The wide panel of a fireplace screen is filled with a lattice of 6 mm square bars, and this bar runs across it between two stiles whose inner faces are 628 mm apart. From the panel's mid-line, it crosses a partner bar at 167.5 mm on either side, and both must lie within one 6 mm deep layer. Its corners lie on the lines of the uprights, 78.5 and 256.5 mm from the mid-line, and 104 mm above and below the level of the crossings; some of the bars also lie on a rail. A 50 N hand push can land anywhere on it. Each screen takes eight, so 16,000 a year, made in batches on simple jigs.

One bar from stile to stile needs no joint in its own length, so I bend it from a single length of 6 mm square S235. Its four bends fall on the uprights' lines. The diagonals between them drop 208 mm over 178, a slope of 49 degrees. All bends share a 9 mm centre-line radius, 6 mm inside, so one bender setting serves.

To keep the crossing in one layer, a notch 3 mm deep is milled at each, slanted to follow the partner. It is 6.2 mm wide, 0.2 more than the bar. Both notches are on the same face, so the same bar turned over is its own partner.

Taken as straight and fixed at both ends, the bar sees at most 4/27 × 50 × 628 = 4.7 N m, or 129 MPa. A push on a crossing is shared by two bars, giving about 112 MPa in each half-depth section. The crank adds twist, so the lattice needs a push test.

The model, in CadQuery:

```python
"""Centre fret bar."""

from math import atan2, degrees, radians, tan
import cadquery as cq

CENTRE_W = 660
TUBE = 16
BAR = 6
BEND_R = 9  # centre line
CROSS_W = 178
CROSS_H = 208
MIDDLE_W = 157  # between the centre panel's inner uprights
NOTCH_W = 6.2  # halving joint at each crossing
CENTRE_OPENING = CENTRE_W - 2 * TUBE
SLOPE = degrees(atan2(CROSS_H, CROSS_W))
CROSS_X = (MIDDLE_W + CROSS_W) / 2
RISE = CROSS_H / 2
CENTRE_PATH = [(-CENTRE_OPENING / 2, RISE), (-MIDDLE_W / 2 - CROSS_W, RISE), (-MIDDLE_W / 2, -RISE)]
CENTRE_PATH += [(-x, y) for x, y in reversed(CENTRE_PATH)]
CENTRE_NOTCHES = [(-CROSS_X, SLOPE), (CROSS_X, -SLOPE)]
path = CENTRE_PATH
notches = CENTRE_NOTCHES

# every bend turns by SLOPE, so each takes the same length off its two legs
setback = BEND_R * tan(radians(SLOPE) / 2)
points = [cq.Vector(x, y) for x, y in path]
centre_line = cq.Workplane("XY").moveTo(*path[0])
for before, corner, after in zip(points, points[1:], points[2:]):
    start = corner - (corner - before).normalized() * setback
    end = corner + (after - corner).normalized() * setback
    centre_line = centre_line.lineTo(start.x, start.y).tangentArcPoint((end.x, end.y), relative=False)
centre_line = centre_line.lineTo(*path[-1]).wire()

bar = cq.Workplane("YZ", origin=(*path[0], 0)).rect(BAR, BAR).sweep(centre_line)

for x, slant in notches:
    notch = (
        cq.Workplane("XY")
        .box(2 * BAR, NOTCH_W, BAR / 2, centered=(True, True, False))
        .rotate((0, 0, 0), (0, 0, 1), slant)
        .translate((x, 0, 0))
    )
    bar = bar.cut(notch)

result = bar
```
